This is the chassis of a small folding quadcopter, 100,000 a year. Datum: fold axes at z 0, y ±22.5; x forward from the middle.

- Canopy: meets it at z 0, 52 mm wide, x −86.5 to 81.5; eight 3.6 mm bosses at x ±20 and ±63, y ±20.6.
- Wings: 7 mm knuckles, x ±26.5 to ±55; 2 mm pins inboard from x ±23.5; 4.6 mm trunnions to x ±57.4. Heels 2.1 mm below the axis, x ±26.5 to ±33.9, reach 4.9 mm inward and press down with 70 N each.
- Detent leaves: 26.4 × 1.2 mm, centred x ±48.5, outer face y ±17.5, bearing 23 mm apart.
- Battery, from below: x −39.1 to 32.5, y ±16.9, narrowing to ±13.2 behind x −32.5, top z 0.2; end latches 21 mm wide, finger tabs.
- Flight board: underside z 3.6, holes x −36 and 11, y ±7.5; power blades hang from it into the bay at x −36, in a block 4.2 mm long and 10 mm wide; push switch on top at x −5.
- Wi-Fi board: underside z −5.5, holes (67.5, 11), (56.5, −11).
- Camera: 3 mm pivots, x 75.5, z −5, beyond y ±8.8; 50 N rearward; tilts 40°.
- Nose bezel: fills the front wall's opening, y ±16.5 from the floor up to z 0; its cheeks hold the camera's pivots in slots open to the rear, and end at x 74.

The chassis carries hinge, battery and camera loads in one piece, so I mould it in ABS with 0.92 mm walls, parted at the rim.

The battery bay is a box open to the belly. Its side wall doubles the belly wall just where the heels press, giving about 1.5 mm of ABS under each. At 70 N over some 8 mm² that is 9 MPa. Scoops 5 mm deep let a fingertip reach the battery's tabs, and a 0.4 mm chamfer leads the pack in.

Half-round seats take pins and trunnions. Cradles 2 mm high hold the pins until the canopy closes over them. Cups of 5.6 mm locate the canopy's bosses. Posts with ledges carry the detents' ends.

Behind the camera's pivots stand two 1.2 mm bulkheads, each with a 9 mm buttress against the 50 N push. Windows in the bay's roof let air reach the pack.

The part in CadQuery (millimetres):

```python
"""Lower body."""

import math
import cadquery as cq

HINGE_Y = 22.5
CAMERA_X, CAMERA_Z, CAMERA_TILT = 75.5, -5, 40  # tilt range
BUTTON_X = -5
WALL = 0.92
DRAFT = 0.75
SLOPE = math.tan(math.radians(DRAFT))
SMALL_PILOT = 1.1
SMALL_BOSS = 3.2
BODY_CLEAR = 1.9
BODY_WELL = 3.5
BODY_BOSS = 3.6
HALF_WIDTH = 26
NOSE_X = 81.5
NOSE_HALF = 23.3
TAIL_X, TAIL_HALF, TAIL_TIP = -80.5, 18.5, -86.5
POCKET_IN, POCKET_OUT, BELLY_HALF = 26.2, 55.3, 18.7  # the notches that take the knuckles
BELLY_Z, BELLY_REAR, DECK_Z, LAND_Z, LAND_R = -10.5, -71, -5.3, -4.2, 3.4
FLOOR_Z = BELLY_Z + WALL
FAIRING = [(-POCKET_OUT - 0.3, HALF_WIDTH), (-63, HALF_WIDTH), (-76, 19.2)]  # blister over the rear trunnions
BODY_SCREW_X, BODY_SCREW_Y = (20, 63), 20.6  # a screw at each end of each knuckle
BODY_SCREWS = [(end * x, side * BODY_SCREW_Y) for x in BODY_SCREW_X for end in (1, -1) for side in (1, -1)]
WELL_FLOOR, CUP_D, CUP_H = 1.6, 5.6, 2  # the cups locate the canopy's bosses and keep the wires from under them
BEZEL_HALF, CAMERA_GAP = 16.5, 0.8
CAMERA_HALF = 8
CAMERA_CHIN = 6.5
CAMERA_PIVOT = 3
BULKHEAD_T = 1.2
BUTTRESS_L = 9
CHEEK_Y = CAMERA_HALF + CAMERA_GAP
KNUCKLE_PLAY = 0.3
KNUCKLE_IN, KNUCKLE_OUT = POCKET_IN + KNUCKLE_PLAY, POCKET_OUT - KNUCKLE_PLAY
PIN_D = 2
PIN_X = 23.5
TRUNNION_D = 4.6
TRUNNION_L = 2.4
SEAT_PLAY = 0.2
HEEL_L, HEEL_T, HEEL_X = 4.9, 2.1, 33.9  # the open wing stands on this lug behind the axis and under the canopy's shoulder before it
DETENT_X, DETENT_L, DETENT_SPAN, DETENT_Y, DETENT_POST = 48.5, 26.4, 23, 17.5, 2.1
DETENT_END = 4
DETENT_T = 1.2
NOSE_L = 6
NOSE_W = 2.4
CASE_X, CASE_Y, CASE_NOSE, CASE_NOSE_Y, CASE_PLAY = 32.5, 16.9, -39.1, 13.2, 0.2
BAY_CHAMFER = 0.4
BAY_TOP = 0.4
BAY_WINDOW = (60, 29)
LATCH_W = 21
LATCH_GAP = 1.6
LATCH_T = 0.95
LATCH_PLAY = 0.1
SCOOP = (12, 14.6, 5)
LATCH_REACH = LATCH_GAP + LATCH_T + LATCH_PLAY
LATCHES = ((CASE_X, 1), (CASE_NOSE, -1))
POWER_X = -36
POWER_BLOCK = (4.2, 10)
BOARD_Z = 3.6
BOARD_SCREW_X = 11
BOARD_SCREW_Y = 7.5
BOARD_HOLES = [(x, side * BOARD_SCREW_Y) for x in (POWER_X, BOARD_SCREW_X) for side in (1, -1)]  # two flank the power blades and take the pack's push
WIFI_X, WIFI, WIFI_Z, WIFI_HOLES = 62, (16, 27, 1), -5.5, [(5.5, 11), (-5.5, -11)]


def inset(points, by):
    """A polygon moved inward, with sharp corners."""
    sides = list(zip(points, points[1:] + points[:1]))
    turn = math.copysign(1, sum(a[0] * b[1] - b[0] * a[1] for a, b in sides))
    inward = [cq.Vector(a[1] - b[1], b[0] - a[0], 0).normalized() * turn for a, b in sides]
    moved = [cq.Vector(*p, 0) + (m + n) * (by / (1 + m.dot(n))) for p, m, n in zip(points, inward[-1:] + inward, inward)]
    return [(p.x, p.y) for p in moved]


def both_sides(half):
    """An outline from its +y half."""
    return half + [(x, -y) for x, y in reversed(half) if y]


def rectangle(x0, x1, y0, y1):
    return [(x0, y0), (x1, y0), (x1, y1), (x0, y1)]


def stepped(points, *levels):
    """One outline lofted through levels (z, inset), with flat faces."""
    rims = [[cq.Vector(x, y, z) for x, y in inset(points, by)] for z, by in levels]
    sides = [[a[k - 1], a[k], b[k], b[k - 1]] for a, b in zip(rims, rims[1:]) for k in range(len(points))]
    faces = [cq.Face.makeFromWires(cq.Wire.makePolygon(corners, close=True)) for corners in (rims[0], *sides, rims[-1])]
    return cq.Solid.makeSolid(cq.Shell.makeShell(faces))


def drafted(points, z0, z1, slope=SLOPE):
    """An outline at z0, drawn to z1; it narrows on the way, or widens if slope is negative."""
    return stepped(points, (z0, 0), (z1, abs(z1 - z0) * slope))


def peg(at, z0, z1, d, slope=SLOPE):
    """A boss or core pin, d across at z0 and drafted toward z1."""
    base, way, high = cq.Vector(*at, z0), cq.Vector(0, 0, z1 - z0), abs(z1 - z0)
    if slope:
        return cq.Solid.makeCone(d / 2, d / 2 - high * slope, high, base, way)
    return cq.Solid.makeCylinder(d / 2, high, base, way)


def block(x0, x1, y0, y1, z0, z1):
    return cq.Solid.makeBox(abs(x1 - x0), abs(y1 - y0), abs(z1 - z0), cq.Vector(min(x0, x1), min(y0, y1), min(z0, z1)))


def along_x(x0, x1, d, y=0):
    """A pin or seat on a line parallel to x."""
    return cq.Solid.makeCylinder(d / 2, abs(x1 - x0), cq.Vector(min(x0, x1), y, 0), cq.Vector(1, 0, 0))


def centred(at, long, wide):
    return rectangle(at[0] - long / 2, at[0] + long / 2, at[1] - wide / 2, at[1] + wide / 2)


def left_and_right(*shapes):
    return [copy for s in shapes for copy in (s, s.mirror("XZ"))]


def four_corners(*shapes):
    return left_and_right(*shapes, *(s.mirror("YZ") for s in shapes))


def group(*shapes):
    """Shapes on one workplane, to be joined or cut together."""
    return cq.Workplane("XY").newObject(shapes)


NOSE_DECK = both_sides([(NOSE_X, NOSE_HALF), (POCKET_OUT + 2, HALF_WIDTH), (POCKET_OUT, HALF_WIDTH)])
TAIL_DECK = both_sides([(-POCKET_OUT, HALF_WIDTH), (TAIL_X, TAIL_HALF), (TAIL_TIP, 0)])
CASE_PLAN = both_sides([(CASE_X, CASE_Y), (-CASE_X, CASE_Y), (-CASE_X, CASE_NOSE_Y), (CASE_NOSE, CASE_NOSE_Y)])


def fairing(depth):
    """The blisters behind the rear knuckles: their lower half."""
    top = 1 if depth else 0
    return stepped(both_sides(FAIRING), (top, depth), (depth / 2 - 2.6, depth + 0.1), (depth - 4.9, depth + 2))


def hinge_seats():
    """Half seats for pins and trunnions, and the windows of the detents; both shells have them."""
    return four_corners(
        along_x(PIN_X - 0.1, KNUCKLE_IN, PIN_D + SEAT_PLAY, HINGE_Y),
        along_x(KNUCKLE_OUT, KNUCKLE_OUT + TRUNNION_L + 0.4, TRUNNION_D + SEAT_PLAY, HINGE_Y),
        block(DETENT_X - NOSE_L / 2 - 0.2, DETENT_X + NOSE_L / 2 + 0.2, DETENT_Y - 0.5, BELLY_HALF + 0.3, -NOSE_W / 2 - 0.1, NOSE_W / 2 + 0.1))


def heel_slots():
    """In the lower body their floors are the stops for the wings' heels; in the canopy they let the heels swing up."""
    swing = math.hypot(HEEL_L, HEEL_T) + KNUCKLE_PLAY
    return four_corners(block(POCKET_IN, HEEL_X + KNUCKLE_PLAY, HINGE_Y - swing, BELLY_HALF + 0.6, -HEEL_T, math.sqrt(swing ** 2 - (HINGE_Y - BELLY_HALF) ** 2)))


def saddles(z):
    """Ribs from the seam to a height, which lengthen the seats of pins and trunnions."""
    spans = ((PIN_X, POCKET_IN - 0.5, PIN_D / 2 - 0.1), (POCKET_OUT + 0.5, KNUCKLE_OUT + TRUNNION_L, TRUNNION_D / 4))
    return four_corners(*[drafted(rectangle(x0, x1, HINGE_Y - half, HINGE_Y + half), 0, z, -SLOPE) for x0, x1, half in spans])


def lower_skin(depth):
    """The lower body's outer shape, or the room at some depth inside it."""
    top = 1 if depth else 0

    def tub(plan, bottom, edge):
        knee = bottom + edge + depth / 2
        return stepped(plan, (top, depth - top * SLOPE), (knee, depth - knee * SLOPE), (bottom + depth, depth + edge - depth / 2))

    land = drafted(inset(rectangle(-POCKET_IN, POCKET_IN, -HALF_WIDTH, HALF_WIDTH), depth), top, LAND_Z + depth)
    return (
        cq.Workplane(obj=land)
        .faces("<Z").edges("|X").fillet(LAND_R - depth)
        .union(tub(rectangle(BELLY_REAR, NOSE_X, -BELLY_HALF, BELLY_HALF), BELLY_Z, 1.2))
        .union(group(tub(NOSE_DECK, DECK_Z, 0.6), tub(TAIL_DECK, DECK_Z, 1.2)))
        .union(fairing(depth))
    )


def bay(grown):
    """The battery bay, open to the belly; grown by a wall it is the box that the bay makes inside the body."""
    return drafted(inset(CASE_PLAN, -CASE_PLAY - grown), BAY_TOP + grown, FLOOR_Z - 0.5 if grown == WALL else BELLY_Z - 1, -SLOPE)


def bay_mouth():
    """The chamfer that leads the pack in."""
    at_belly = CASE_PLAY + (BAY_TOP - BELLY_Z) * SLOPE
    return stepped(CASE_PLAN, (BELLY_Z + BAY_CHAMFER + 0.1, 0.1 - at_belly), (BELLY_Z - 0.1, -at_belly - BAY_CHAMFER - 0.1))


def latch_slots():
    return [drafted(rectangle(*sorted((x, x + way * LATCH_REACH)), -LATCH_W / 2 - 0.3, LATCH_W / 2 + 0.3), FLOOR_Z, z, s)
            for x, way in LATCHES for z, s in ((BAY_TOP, SLOPE), (BELLY_Z - 1, 0))]


def scoops(grown=0):
    """Hollows in the belly for a fingertip behind each tab; grown by a wall they are their humps inside the body."""
    long, wide, deep = SCOOP
    start, top = LATCH_REACH - 0.5 * (grown < WALL), BELLY_Z + deep + grown
    side = [(start, top), (LATCH_REACH + long - deep + 0.4 * grown, top), (LATCH_REACH + long + 1 + 1.4 * grown, BELLY_Z - 1), (start, BELLY_Z - 1)]
    width = drafted(centred((0, 0), 200, wide + 2 * grown), BELLY_Z - 1, 0)
    return [
        cq.Workplane("XZ", origin=(0, 15, 0))
        .polyline([(x + way * dx, z) for dx, z in side]).close()
        .extrude(30)
        .intersect(width)
        .val()
        for x, way in LATCHES
    ]


def body_wells():
    return [peg(at, -WELL_FLOOR, DECK_Z - 0.5, BODY_WELL, -SLOPE) for at in BODY_SCREWS]


def nose_opening():
    return drafted(rectangle(NOSE_X - 3, NOSE_X + 1, -BEZEL_HALF - 0.1, BEZEL_HALF + 0.1), FLOOR_Z, 1, -SLOPE)


back, end = DETENT_Y - DETENT_T - DETENT_END / 2 * SLOPE, DETENT_L / 2
fittings = (
    cq.Workplane(obj=drafted(rectangle(-CASE_X - 1, CASE_X + 1, -BELLY_HALF + 0.9, BELLY_HALF - 0.9), 0, FLOOR_Z - 0.5, -SLOPE))
    .union(group(bay(WALL), *scoops(WALL), *saddles(DECK_Z)))
    .union(group(*[peg(at, CUP_H, DECK_Z, CUP_D, -SLOPE) for at in BODY_SCREWS]))
    .union(group(*[peg(at, BOARD_Z, BAY_TOP + 0.5, SMALL_BOSS, -SLOPE) for at in BOARD_HOLES]))
    # back the board under the switch and the front screws
    .union(group(*[drafted(centred((x, 0), WALL, 2 * CASE_Y), BOARD_Z - 0.1, BAY_TOP + 0.5, -SLOPE) for x in (BUTTON_X, BOARD_SCREW_X)]))
    .union(group(*[peg((WIFI_X + x, y), WIFI_Z, BELLY_Z, SMALL_BOSS, -SLOPE) for x, y in WIFI_HOLES]))
)

for way, root, tied_to in ((1, DETENT_X + end + 0.2 + WALL, BODY_SCREW_Y - 1), (-1, CASE_X + 0.7, BELLY_HALF - 0.6)):  # each end of a detent has a ledge and a post, tied to the walls
    tip, bearing = DETENT_X + way * (end + 0.2), DETENT_X + way * DETENT_SPAN / 2
    far = tip + way * WALL
    post = [(bearing, back), (tip, back), (tip, DETENT_Y), (far, DETENT_Y), (far, back - DETENT_POST), (bearing, back - DETENT_POST)]
    tie = rectangle(*sorted((tip, root)), back - DETENT_POST, tied_to)
    ledge = rectangle(*sorted((tip - way, tip + way * 0.5)), back - 0.5, BELLY_HALF - 0.6)
    fittings = fittings.union(group(*four_corners(
        *[drafted(plan, z, BELLY_Z, -SLOPE) for plan, z in ((post, DETENT_END / 2), (tie, 0), (ledge, -DETENT_END / 2))])))

front = CAMERA_X - CAMERA_PIVOT / 2 - 0.1  # a buttressed bulkhead behind each of the camera's pivots and the bezel's cheeks
rear, inner, wifi_edge = front - BULKHEAD_T, CHEEK_Y + 0.1, WIFI_X + WIFI[0] / 2 + 0.3
for x0, x1, y, z in ((rear, front, BELLY_HALF, CAMERA_Z + 2), (wifi_edge, rear + 0.5, inner + BULKHEAD_T, CAMERA_Z + 2), (rear - BUTTRESS_L, rear, inner + BULKHEAD_T, WIFI_Z - 0.2)):
    fittings = fittings.union(group(*left_and_right(drafted(rectangle(x0, x1, inner, y), z, BELLY_Z, -SLOPE))))

cradle = PIN_D / 2 + SEAT_PLAY / 2 + WALL  # cradles keep the pins, and so the wings, in place until the canopy is on
fittings = (
    fittings
    # lips that locate the canopy
    .union(group(*left_and_right(drafted(rectangle(-8, 8, HALF_WIDTH - 2.1, HALF_WIDTH - 1.1), 1.5, -1, 0))))
    .union(group(*four_corners(
        drafted(rectangle(PIN_X - 0.2 - WALL, POCKET_IN - WALL - 0.15, HINGE_Y - cradle, HINGE_Y + cradle), CUP_H, 0, 0),
        drafted(rectangle(PIN_X - 0.2 - WALL, POCKET_IN - 0.5, HINGE_Y - cradle, HINGE_Y + cradle), 0, LAND_Z, -SLOPE))))
    .union(group(*left_and_right(block(-8, 8, HALF_WIDTH - 2.1, HALF_WIDTH - 0.5, 0, LAND_Z))))
    .intersect(lower_skin(WALL / 2).union(block(-90, 90, -30, 30, 0, 10)))
)

mouth = centred(((PIN_X + POCKET_IN - 0.1) / 2, HINGE_Y), POCKET_IN - PIN_X + 0.1, PIN_D + SEAT_PLAY)
chin_stop = CAMERA_X - CAMERA_CHIN * math.sin(math.radians(CAMERA_TILT))
body = (
    lower_skin(0)
    .cut(lower_skin(WALL))
    .union(fittings)
    .cut(group(bay(0), bay_mouth(), *latch_slots(), *scoops(), *body_wells(), nose_opening(), *hinge_seats(), *heel_slots()))
    .cut(group(*four_corners(stepped(mouth, (0, 0), (CUP_H - 0.4, 0), (CUP_H, -0.3)))))
    .cut(group(*[cut for at in BODY_SCREWS for cut in (peg(at, 0, CUP_H, BODY_BOSS + 0.15, -SLOPE), peg(at, CUP_H, CUP_H - 0.4, BODY_BOSS + 0.8, 1))]))
    .cut(block(chin_stop, NOSE_X + 1, -CHEEK_Y, CHEEK_Y, BELLY_Z - 1, FLOOR_Z + 0.5))
)

# windows in the bay's roof: air for the pack, and the way for the power blades
edges = (-BAY_WINDOW[0] / 2, BUTTON_X - 1.5, BUTTON_X + 1.5, BOARD_SCREW_X - 1.8, BOARD_SCREW_X + 1.8, BAY_WINDOW[0] / 2)
for x0, x1 in zip(edges[::2], edges[1::2]):
    window = (
        cq.Workplane("XY", origin=((x0 + x1) / 2, 0, BAY_TOP))
        .rect(x1 - x0, BAY_WINDOW[1])
        .extrude(WALL)
        .edges("|Z").fillet(2)
    )
    body = body.cut(window)
body = body.cut(
    cq.Workplane("XY", origin=(POWER_X, 0, BAY_TOP))
    .rect(POWER_BLOCK[0] + 0.4, POWER_BLOCK[1] + 0.4)
    .extrude(WALL)
)

result = (
    body
    .cut(group(*[peg(at, 0, -WELL_FLOOR, BODY_CLEAR, 0) for at in BODY_SCREWS]))
    .cut(group(*[peg(at, BOARD_Z, BAY_TOP, SMALL_PILOT, 0) for at in BOARD_HOLES]))
    .cut(group(*[peg((WIFI_X + x, y), WIFI_Z, FLOOR_Z, SMALL_PILOT, 0) for x, y in WIFI_HOLES]))
)
```
